- The duct round a pool robot's pump propeller, and the guard over it. Datum: top of the pump's posts, z = 0, propeller axis.
- Propeller: 72 mm, 3,200 rpm, from z −25 to −1. Blade tops at z −6.3, end screw up to z 4. It blows upward.
- Posts: four M5 on a 62 mm radius. An M5 vent screw sits on the same radius, between two of them.
- Dome panel: from z 4 to 8, with a 91 mm hole. This part is fitted from below.
- Water arrives from the sides, between the posts. The pump's head lies below, its flange at z −50 and its nose up to z −33.
- Safety: gaps under 8 mm (EN 13451-1), and over 40 mm from the outer face of the openings to the blades.
- 55 m³/h; knocks in transport.
- One per robot, 120 a year.

The propeller needs a true, smooth bore, so this is turned from acetal and bored from both ends. At 120 a year I accept the chips.

The bore is 75 mm, leaving 1.5 mm at the blade tips. Its lower end flares to 83 mm over 7 mm, to take in water from the sides. A 138 × 4 mm flange is clamped between posts and dome panel, and a 90 mm step centres the part in the panel's hole.

The guard is milled from the solid at the mouth: three circles of slots 7.8 mm wide, between rings and four webs only 1.6 mm thick but 12 mm deep. Slot corners of 2.5 mm suit a 5 mm cutter. The guard's outer face is at z 39, 45 mm above the blades, and 3 mm below the rim, which takes the knocks.

About 3,300 mm² stays open, so the jet leaves at 0.0153 / 0.0033 = 4.6 m/s.

CAD program (FreeCAD, mm):

```python
"""Outlet."""

import math
import FreeCAD as App
import Part
from FreeCAD import Vector

DOME_T = 4
DISH_Z = 392
BLEED_AT = (0, -62)
OUTLET_D, OUTLET_FOOT_D, OUTLET_TOP, OUTLET_BORE = 81, 84, 426, 75
OUTLET_BEAD_D, OUTLET_BEAD_Z, GUARD_RECESS = 90, (405, 407.5), 3
VANES, VANE_T, VANE_H, VANE_FILLET, GUARD_GAP, GUARD_RINGS = 4, 1.6, 12, 2.5, 7.8, 3  # gaps under 8 (EN 13451-1), over 40 above the blades (ISO 13857, for children)
POST_R, POST_ANGLE = 62, 45
FLANGE_D, OUTLET_FLANGE, BELL_L = 138, 4, 31
POST_TOP = DISH_Z - DOME_T - OUTLET_FLANGE
CLEAR = {3: 3.4, 4: 4.5, 5: 5.5, 6: 6.6}


def polar(r, angle):
    return r * math.cos(math.radians(angle)), r * math.sin(math.radians(angle))


def ring_of(r, count, start=0):
    return [polar(r, start + 360 * k / count) for k in range(count)]


def half_section(*corners):
    """Half the section of a turned piece, as (radius, z); a corner's third number is its chamfer."""
    places = [Vector(c[0], 0, c[1]) for c in corners]
    points = []
    for i, corner in enumerate(corners):
        here = places[i]
        if len(corner) > 2:
            for other in (places[i - 1], places[(i + 1) % len(places)]):
                points.append(here + (other - here).normalize() * corner[2])
        else:
            points.append(here)
    return Part.Face(Part.makePolygon(points + points[:1]))


POSTS = ring_of(POST_R, 4, POST_ANGLE)
WINDOW_RADII = [OUTLET_BORE / 2 - 0.2 - k * (GUARD_GAP + VANE_T) for k in range(GUARD_RINGS)]


def outlet_window(r, z):
    """A passage between two vanes of the flow guide, inside that radius, up from z."""
    def arc_points(radius):
        half = 180 / VANES - math.degrees(math.asin(VANE_T / 2 / radius))
        return [Vector(*polar(radius, a), z) for a in (-half, 0, half)]

    outer, inner = arc_points(r), arc_points(r - GUARD_GAP)
    wire = Part.Wire([
        Part.Arc(*outer).toShape(),
        Part.LineSegment(outer[2], inner[2]).toShape(),
        Part.Arc(*reversed(inner)).toShape(),
        Part.LineSegment(inner[0], outer[0]).toShape(),
    ])
    window = Part.Face(wire).extrude(Vector(0, 0, VANE_H))
    return window.makeFillet(VANE_FILLET, [e for e in window.Edges if e.BoundBox.ZLength > VANE_H / 2])


bore, foot, bead, top, pilot = OUTLET_BORE / 2, OUTLET_FOOT_D / 2, OUTLET_BEAD_D / 2, OUTLET_TOP - POST_TOP, OUTLET_FLANGE + DOME_T
guard, (low, high) = top - GUARD_RECESS, (z - POST_TOP for z in OUTLET_BEAD_Z)
outlet = half_section((0, guard), (0, guard - VANE_H), (bore, guard - VANE_H), (bore, 7 - BELL_L), (bore + 4, -BELL_L), (bore + 7, -BELL_L), (bore + 7, 0), (FLANGE_D / 2, 0, 0.5), (FLANGE_D / 2, OUTLET_FLANGE, 0.5),
                      (bead, OUTLET_FLANGE), (bead, pilot), (foot, pilot), (foot, low), (bead, low), (bead, high, 0.5), (OUTLET_D / 2, high), (OUTLET_D / 2, top, 0.5), (bore, top), (bore, guard))
outlet = outlet.revolve(Vector(0, 0, 0), Vector(0, 0, 1), 360)

# the flow guide, which is the propeller's guard too
cuts = []
for r in WINDOW_RADII:
    window = outlet_window(r, guard - VANE_H)
    for k in range(VANES):
        cuts.append(window.rotated(Vector(0, 0, 0), Vector(0, 0, 1), 360 * k / VANES))
for x, y in POSTS + [BLEED_AT]:
    cuts.append(Part.makeCylinder(CLEAR[5] / 2, OUTLET_FLANGE + 2, Vector(x, y, -1)))

result = outlet.cut(cuts)
Part.show(result)
```
